- Purpose: close the front of a small quadcopter's fuselage and hold its camera level, looking straight ahead.
- Coordinates in mm: x from the centreline, y rearward from mid-length, z from the floor.
- Camera: a 10 × 10 holder, 4.2 deep, front face at y −53. An 8 mm barrel runs forward to y −57.2 on an axis at x 0, z 28.7. A flat cable leaves it rearward.
- Frame: its side walls end at y −43, where they are 34.4 apart outside. Two towers at (±12.3, −38.5) end at z 31.1.
- Canopy: it comes down from above. A boss about 3.6 across enters each tower, and gussets beside it stop at z 32.2.
- Belly: it closes the underside behind y −43, and its floor starts there at about z 20.
- The aircraft drifts into things nose first and falls from 1 m.
- Yearly need: 50,000.

The horizon must be right without adjustment, so the camera's seat is moulded into the nose: an injection-moulded ABS shell with 1.1 mm walls. Two ledges at z 23.7 carry the square holder and keep it from rolling, two cheeks, 10.1 mm apart at the ledges and 10.3 mm at their tops, centre it, and two ribs in front set its depth. The camera drops in from behind and is glued while pressed down on both ledges, since the cheeks alone would let it roll by about 1.5°.

The lens looks out through an 8.2 mm hole, which leaves 0.1 mm round the barrel. That hole lies across the mould's opening direction, so it needs a side core; everything else draws upright.

The nose has no screws of its own. Two lugs, 1.1 mm thick, reach back over the frame's towers, with holes for the canopy's bosses. Once the canopy is on, they are trapped between tower and gusset, and the bosses stop the nose from pulling forward.

The part in CadQuery (millimetres):

```python
"""Nose."""

import math
import cadquery as cq

WALL = 1.1
DRAFT = 0.6
BOSS = 3.6
TOWER = 5.6
PLAN = [(0, -58), (5.5, -57.2), (10.7, -54.6), (14.2, -49.8), (17.2, -43), (19.6, -30), (20.6, -16), (20.9, 0), (20.8, 18), (20.4, 34), (19.4, 48.5)]
TAIL_Y = 54.5
WAIST_Z = 30.7  # widest line of the side walls
NOSE_Y, NOSE_RAKE = -43, 0.08  # seam behind the nose; how its face falls back toward the chin
ACROSS = (0, 0.2, 0.42, 0.64, 0.85, 1)
CANOPY = [  # y, half width, heights at the shares ACROSS of it
    (-61, 13.0, (37.3, 36.8, 35.0, 32.7, 31.2, 30.0)),
    (-55, 13.5, (39.0, 38.5, 36.6, 34.2, 32.7, 31.1)),
    (-47, 15.6, (41.1, 40.4, 38.1, 36.9, 35.1, 32.6)),
    (-38, 18.4, (43.1, 42.4, 40.3, 39.8, 38.0, 35.2)),
    (-27, 19.9, (45.1, 44.5, 43.0, 42.6, 41.2, 39.2)),
    (-14, 20.7, (47.0, 46.6, 45.5, 44.8, 43.6, 42.0)),
    (0, 20.9, (48.1, 47.8, 46.9, 45.9, 44.7, 43.4)),
    (15, 20.9, (48.4, 48.1, 47.2, 46.1, 44.9, 43.8)),
    (30, 20.6, (47.7, 47.4, 46.6, 45.6, 44.5, 43.5)),
    (44, 20.0, (46.2, 45.9, 45.2, 44.3, 43.3, 42.4)),
    (58, 19.0, (43.6, 43.4, 42.7, 41.9, 41.0, 40.0)),
]
CANOPY_RIM = (1.5, 1.5, 1.5, 1.6, 2.1, 1.0)  # the seam lies so far under the skin
CHIN = [(-61, 11.6, 25.5, 3.0, 21.2, 5, 10), (NOSE_Y, 12.2, 23.5, 3.2, 20.2, 5, 10)]  # y, shoulder x z, floor x z, their radii
LENS_Z = 28.7
LENS_D = 8
CANOPY_SCREWS = [(12.3, -38.5, 29.4), (10, 41, 36.6)]  # x, y, seat of the head
NEST = 0.6
LUG_Z = CANOPY_SCREWS[0][2] + WALL + NEST
CAMERA_W = 10
CAMERA_FACE = -53
CAMERA_POCKET = 3.4


def rib(xs, ys, z0, z1, r=0):
    """A block, xs by ys at z0, that narrows by its draft toward z1."""
    outline = cq.Sketch().rect(abs(xs[1] - xs[0]), abs(ys[1] - ys[0]))
    if r:
        outline = outline.vertices().fillet(r)
    return cq.Workplane(origin=(sum(xs) / 2, sum(ys) / 2, z0)).placeSketch(outline).extrude(z1 - z0, taper=DRAFT)


def plan(z, inset, rake=0.0):
    """The fuselage's outline at one height."""
    half = []
    for k, (x, y) in enumerate(PLAN):
        before, after = PLAN[k - 1] if k else (-PLAN[1][0], PLAN[1][1]), PLAN[min(k + 1, len(PLAN) - 1)]
        inward = cq.Vector(before[1] - after[1], after[0] - before[0]).normalized()
        back = rake * (WAIST_Z - z) * max(0, (NOSE_Y - 4 - y) / (NOSE_Y - 4 - PLAN[0][1]))
        half.append((x + inward.x * inset, y + inward.y * inset + back - inset * (k == len(PLAN) - 1)))
    points = [cq.Vector(-x, y, z) for x, y in half[:0:-1]] + [cq.Vector(x, y, z) for x, y in half]
    tail = cq.Vector(0, TAIL_Y - inset, z)
    return cq.Wire.assembleEdges([
        cq.Edge.makeSpline(points),
        cq.Edge.makeLine(points[-1], tail),
        cq.Edge.makeLine(tail, points[0]),
    ])


def prism(inset, at, lean, rake=0.0, span=(10, 52)):
    """The outline drawn upright: so far inset at the height at, and leaning outward by lean degrees."""
    return cq.Solid.makeLoft([plan(z, inset - (z - at) * math.tan(math.radians(lean)), rake) for z in span], True)


def seam():
    """All that lies beneath the seam of the canopy."""
    wires = []
    for y, half, heights in CANOPY:
        side = [(share * half, z - less) for share, z, less in zip(ACROSS, heights, CANOPY_RIM)]
        x1, z1 = side[-1]
        side.append((x1 + 3, z1 - 0.3))
        points = [cq.Vector(-x, y, z) for x, z in side[:0:-1]] + [cq.Vector(x, y, z) for x, z in side]
        feet = [points[-1], cq.Vector(26, y, 5), cq.Vector(-26, y, 5), points[0]]
        skin = cq.Edge.makeSpline(points, parameters=list(range(len(points))))
        wires.append(cq.Wire.assembleEdges([skin, *(cq.Edge.makeLine(a, b) for a, b in zip(feet, feet[1:]))]))
    return cq.Solid.makeLoft(wires)


def keel(rows, inset=0.0):
    """All that lies above the underside of the fuselage."""
    wires = []
    for y, shoulder_x, shoulder_z, floor_x, floor_z, shoulder_r, floor_r in rows:
        shift = inset * math.tan(math.atan2(shoulder_z - floor_z, shoulder_x - floor_x) / 2)
        side = [(floor_x - shift, floor_z + inset), (shoulder_x - shift, shoulder_z + inset), (26, shoulder_z + inset), (26, 45)]
        points = [(-x, z) for x, z in side[::-1]] + side
        section = cq.Face.makeFromWires(cq.Wire.makePolygon([cq.Vector(x, y, z) for x, z in points], close=True))
        for corner_x, r in ((side[0][0], floor_r - inset), (side[1][0], shoulder_r + inset)):
            section = section.fillet2D(r, [v for v in section.Vertices() if abs(abs(v.X) - corner_x) < 0.01])
        wires.append(section.outerWire())
    return cq.Solid.makeLoft(wires, True)


def nose_body(inset=0.0):
    body = cq.Workplane(obj=prism(inset, WAIST_Z, DRAFT, NOSE_RAKE))
    return body.intersect(cq.Workplane(obj=keel([CHIN[0], (NOSE_Y + 1, *CHIN[1][1:])], inset)))


def lens_hole(z0=-70):
    return cq.Workplane("XZ", origin=(0, z0, LENS_Z)).circle(LENS_D / 2 + 0.1).extrude(-(CAMERA_FACE - 1.5 - z0))


def behind_nose():
    return (
        cq.Workplane("YZ")
        .polyline([(NOSE_Y - 0.2, 15), (-30, 15), (-30, 46), (NOSE_Y + 0.15, 46)])
        .close()
        .extrude(30, both=True)
    )


inside = nose_body(WALL / 2)
lug_x, lug_y, _ = CANOPY_SCREWS[0]
nose = nose_body().intersect(cq.Workplane(obj=seam())).cut(nose_body(WALL))
for side in (1, -1):
    nose = nose.union(rib((side * (LENS_D / 2 + 0.2), side * (LENS_D / 2 + 1.6)), (-60, CAMERA_FACE + 0.13), 18, LENS_Z + 3.8).intersect(inside))  # the camera's seat
    pocket = (-60, CAMERA_FACE + CAMERA_POCKET)  # its square holder lies between two cheeks on two ledges, which keep its horizon level
    nose = nose.union(rib((side * (LENS_D / 2 - 0.2), side * (CAMERA_W / 2 + 0.6)), pocket, 18, LENS_Z - CAMERA_W / 2).intersect(inside))
    nose = nose.union(rib((side * CAMERA_W / 2, side * (CAMERA_W / 2 + 1.3)), pocket, 18, LENS_Z + 3, r=0.6).intersect(inside))
    nose = nose.union(rib((side * (lug_x - TOWER / 2), side * 22), (NOSE_Y - 1.4, NOSE_Y + 0.9), 18, LUG_Z + WALL).intersect(inside))
nose = nose.cut(behind_nose())

lug_places = [(lug_x, lug_y), (-lug_x, lug_y)]
lug_length = lug_y - NOSE_Y + 0.6
lugs = (  # lugs, trapped between frame and canopy
    cq.Workplane(origin=(0, 0, LUG_Z))
    .pushPoints(lug_places)
    .circle(TOWER / 2 + 0.1)
    .extrude(WALL)
    .pushPoints([(x, y - lug_length / 2) for x, y in lug_places])
    .rect(TOWER - 0.6, lug_length)
    .extrude(WALL)
    .pushPoints(lug_places)
    .circle(BOSS / 2 + 0.07)
    .cutThruAll()
)
nose = nose.union(lugs).cut(lens_hole())

result = nose
```
